A tall upright screen hangs in a housing of 1.5 mm sheet on top of a narrower steel column. Someone will push against the screen's top. This part, one on each side, carries that push down into the column's side wall. Depths run forward from the inner face of the housing's back sheet; heights are from the top of the housing's floor.

- The column's side wall, 2 mm thick, stands directly below the floor.
- The screen's back is 107.5 mm forward, and its top 1,123 mm up.
- The back sheet is straight up to 803 mm, then bends forward. Its bend at the floor has an inner radius of 3.5 mm.
- Two 10 mm round stays join the part's outer face, 48.5 mm forward, at 323 and 743 mm up.
- Load: 150 N for each part, at the screen's top, forward or back.
- 120 a year.

A push at the top bends the housing most at its foot, so the rib is a tapered upright web: 103.5 mm deep at the floor and 60 mm at its top. It is cut from 2 mm S235, as thick as the column wall it stands over, and welded to the housing's back and floor.

The taper follows the load. At the foot, 150 N x 1.12 m is 168 N m, and the web alone takes it at about 47 MPa. At the top of the rib, 50 N m gives 41 MPa.

It ends 793.5 mm up, 10 mm short of the housing's bend. Its front edge stays 4 mm behind the screen. The lower rear corner is rounded to 4 mm to clear the bend there. Even the upper stay keeps 9 mm of web in front of it. One flat laser-cut outline, without holes or folds, is all it needs.

The part in OpenSCAD (millimetres):

```openscad
/* Housing rib. It stands over the column's side wall.
Drawn from the whole machine's origin: x runs rearward, and the back sheet's inner face is at x = 2748.5; y runs up, and the top of the housing's floor is at y = 896.5. */

$fn = 96;

BASE_T = 8;
TOTEM_Y = [2610, 2750];
TOTEM_Z = [2 * BASE_T, 895];
TOTEM_T = 2;
HOUSING_T = 1.5;
HOUSING_KNEE = 1700;
SCREEN_T = 55;
SCREEN_Y = 2586;
CORNER_R = 4;

y = TOTEM_Y[1] - HOUSING_T;
z = TOTEM_Z[1] + HOUSING_T;

// Points of an arc about c, from angle a to angle b.
function arc(c, r, a, b, n = $fn / 4) =
    [for (i = [0 : n]) let (t = a + (b - a) * i / n) c + r * [cos(t), sin(t)]];

linear_extrude(height = TOTEM_T)
    polygon(concat(
        [[SCREEN_Y + SCREEN_T + 4, z]],
        arc([y - CORNER_R, z + CORNER_R], CORNER_R, -90, 0),
        [[y, HOUSING_KNEE - 10], [y - 60, HOUSING_KNEE - 10]]
    ));
```
